A gear on a motor shaft must be held against the shaft's collar. This part passes the force of one end screw to the gear.

- The gear's end face stands 1 mm past the shaft's end. Its bore is 22 mm, with a 0.5 mm chamfer and an open keyway 6 mm wide that reaches 13.8 mm from the axis, and its teeth have a 39 mm root diameter.
- The screw is an M5 cap screw with an 8.5 mm head, tightened to 3 Nm, which gives about 3 kN.
- The bore around the gear is 54 mm, and the next part begins 16 mm beyond the gear's end face. The screw's head, 5 mm high, needs part of that.
- Surroundings: gear grease, frequent reversing.
- Quantity: 400 a year.

The part is a disc that bridges the gear's open bore, with the screw pulling at its middle. The chamfered bore opens to 23 mm, so a 30 mm disc bears on a ring 3.5 mm wide, of which the keyway leaves 0.9 mm at its corners, and stays well inside the teeth.

Thickness comes from bending. Across a diameter the moment is about 3,000 / π × (11.5 − 3.5) = 7,600 Nmm. Beside the 5.5 mm hole, a 5 mm disc has a section modulus of 24.5 × 5² / 6 = 102 mm³, so the mean stress is 75 MPa. That leaves room in C45 for the rise at the hole's edge. With the screw's head the stack is 10 mm high, inside the 16 mm available.

A flat disc with one hole is laser cut from plate, tumbled to take off the burr, and zinc plated.

CAD program (build123d, mm):

```python
"""Pinion washer."""

import math
from functools import cache
from typing import NamedTuple
from build123d import *

CUT = Mode.SUBTRACT
PITCH = {3: 0.5, 4: 0.7, 5: 0.8, 6: 1, 8: 1.25, 10: 1.5, 12: 1.75, 14: 2, 16: 2, 32: 1.5}
HEAD = {3: 5.5, 4: 7, 5: 8.5, 6: 10, 8: 13, 10: 16, 12: 18, 14: 21, 16: 24}  # ISO 4762
HEX_KEY = {3: 2.5, 4: 3, 5: 4, 6: 5, 8: 6, 10: 8, 12: 10, 14: 12, 16: 14}
CLEARANCE = {3: 3.4, 4: 4.5, 5: 5.5, 6: 6.6, 8: 9, 10: 11, 12: 13.5, 14: 15.5, 16: 17.5}  # ISO 273
COUNTERBORE = {3: 6.5, 4: 8, 5: 10, 6: 11, 8: 14.5, 10: 18, 12: 22}
SLIP = 0.04  # comes off a shaft or pilot that slides into its bore
LEAD_IN = 0.5
CENTRE = [(0, 0)]


def sign(value):
    return 1 if value > 0 else -1


class Holes(NamedTuple):
    """Like holes along the normal of a plane. Kinds: through, blind, flat, ream, tap, tap through, bore, seat."""
    kind: str
    d: float
    mouth: float
    end: float
    on: Plane = Plane.XY
    at: list = CENTRE

    @property
    def way(self):
        return sign(self.end - self.mouth)

    @property
    def pilot(self):
        """The drill that goes before a tap or reamer, and where it ends."""
        if self.kind == "ream":
            return self.d - 0.2, self.end + 0.6 * self.way
        return round(self.d - PITCH[self.d], 1), self.end + 3 * PITCH[self.d] * self.way


class Fixing(NamedTuple):
    """A set of cap screws: the two pieces meet at face, and the heads bear at seat."""
    size: int
    length: int
    face: float
    seat: float
    at: list = CENTRE

    def tapped(self, on=Plane.XY, through=None):
        if through is not None:
            return [Holes("tap through", self.size, self.face, through, on, self.at)]
        end = self.seat + sign(self.face - self.seat) * (self.length + math.ceil(2 * PITCH[self.size]))
        return [Holes("tap", self.size, self.face, end, on, self.at)]

    def cleared(self, on=Plane.XY, sunk_from=None):
        sunk = [] if sunk_from is None else [Holes("flat", COUNTERBORE[self.size], sunk_from, self.seat, on, self.at)]
        return [*sunk, Holes("through", CLEARANCE[self.size], self.seat, self.face, on, self.at)]

    def screws(self, *places):
        upright = Rot(0 if self.seat > self.face else 180, 0, 0)
        return [place * Pos(x, y, self.seat) * upright * make_screw(self.size, self.length) for place in places for x, y in self.at]


class Round(NamedTuple):
    """A round piece that begins at start. Each step is a diameter and the place where it ends; flare widens the bore's last mouth."""
    start: float
    outside: list
    inside: list = []
    edge: float = LEAD_IN
    flare: float = 0

    @property
    def end(self):
        return self.outside[-1][1]

    @property
    def eased(self):
        """A unit's case as it is ground, to slide into seats of its nominal sizes."""
        return self._replace(outside=[(d - SLIP, z) for d, z in self.outside])

    def contour(self, inner=False):
        """(radius, z) along one side from start to end, with the outside corners chamfered."""
        steps, out = (self.inside or [(0, self.end)], -1) if inner else (self.outside, 1)
        points, z0 = [], self.start
        for k, (d, z1) in enumerate(steps):
            rise = [out * (d - steps[n][0]) / 2 if 0 <= n < len(steps) else d for n in (k - 1, k + 1)]
            first, last = (self.edge if d > 6 and step > 1.5 * self.edge else 0 for step in rise)
            points += [(d / 2 - out * first, z0), (d / 2, z0 + first), (d / 2, z1 - last), (d / 2 - out * last, z1)]
            z0 = z1
        if inner and self.flare:
            points[-2:] = [(d / 2, z0 - 3 * self.flare), (d / 2 + self.flare, z0)]
        return list(dict.fromkeys(points))


class Gear(NamedTuple):
    """A spur gear whose teeth are thinned by backlash."""
    module: float
    teeth: int
    start: float
    end: float
    backlash: float

    @property
    def radius(self):
        return self.module * self.teeth / 2

    @property
    def tip(self):
        return self.module * (self.teeth + 2)


LARGE_SHAFT_END = 35
PINION_WASHER_THICK = 5
END_WASHER_D = 30
J1_PINION = Gear(2, 22, 20, 36, 0.08)  # along the motor's shaft
J1_END_SCREW = Fixing(5, 14, LARGE_SHAFT_END, J1_PINION.end + PINION_WASHER_THICK)


def polygon(points, radius=0):
    with BuildSketch() as shape:
        area = sum(a[0] * b[1] - b[0] * a[1] for a, b in zip(points, [*points[1:], points[0]]))
        Polygon(*points[::sign(area)], align=None)
        if radius:
            fillet(shape.vertices(), radius)
    return shape.sketch


def circles(d, at=CENTRE):
    with BuildSketch() as shape:
        with Locations(*at):
            Circle(d / 2)
    return shape.sketch


def turned(section, on=Plane.XY, mode=Mode.ADD):
    """Revolves a half section, drawn in radius and z: a Round, a list of corners or a sketch."""
    if isinstance(section, Round):
        section = section.contour() + section.contour(inner=True)[::-1]
    if isinstance(section, list):
        section = polygon(section)
    revolve((Plane(on.origin, on.x_dir, -on.y_dir) * section).faces(), Axis(on.origin, on.z_dir), mode=mode)


def drilled(holes):
    for hole in holes:
        r, way = hole.d / 2, hole.way
        wall = [(r, hole.mouth), (r, hole.end)]
        if hole.kind == "seat":
            wall[:1] = [(r + LEAD_IN, hole.mouth), (r, hole.mouth + LEAD_IN * way)]
        if hole.kind in ("tap", "ream"):
            pilot, bottom = hole.pilot
            wall += [(pilot / 2, hole.end), (pilot / 2, bottom)]
        with BuildPart() as tool:
            turned([(0, hole.mouth), *wall, (0, wall[-1][1])])
        add([hole.on.location * Pos(x, y) * tool.part for x, y in hole.at], mode=CUT)


@cache
def make_screw(size, length):
    with BuildPart() as screw:
        tip, r, head = min(0.12 * size, 0.6), size / 2, HEAD[size] / 2
        turned([(0, -length), (r - tip, -length), (r, tip - length), (r, 0), (head, 0), (head, 0.9 * size), (head - 0.09 * size, size), (0, size)])
        with BuildSketch(Plane.XY.offset(size)):
            RegularPolygon(HEX_KEY[size] / 2, 6, major_radius=False)
        extrude(amount=-0.55 * size, mode=CUT)
    return screw.part


outline = circles(END_WASHER_D)
start = 0
thick = PINION_WASHER_THICK
fixings = [J1_END_SCREW]
openings = ()
holes = ()

with BuildPart() as piece:
    with BuildSketch(Plane.XY.offset(start)):
        add(outline)
        for cutout in [*openings, *(circles(CLEARANCE[f.size], f.at) for f in fixings)]:
            add(cutout, mode=CUT)
    extrude(amount=thick)
    drilled(holes)

result = piece.part
```
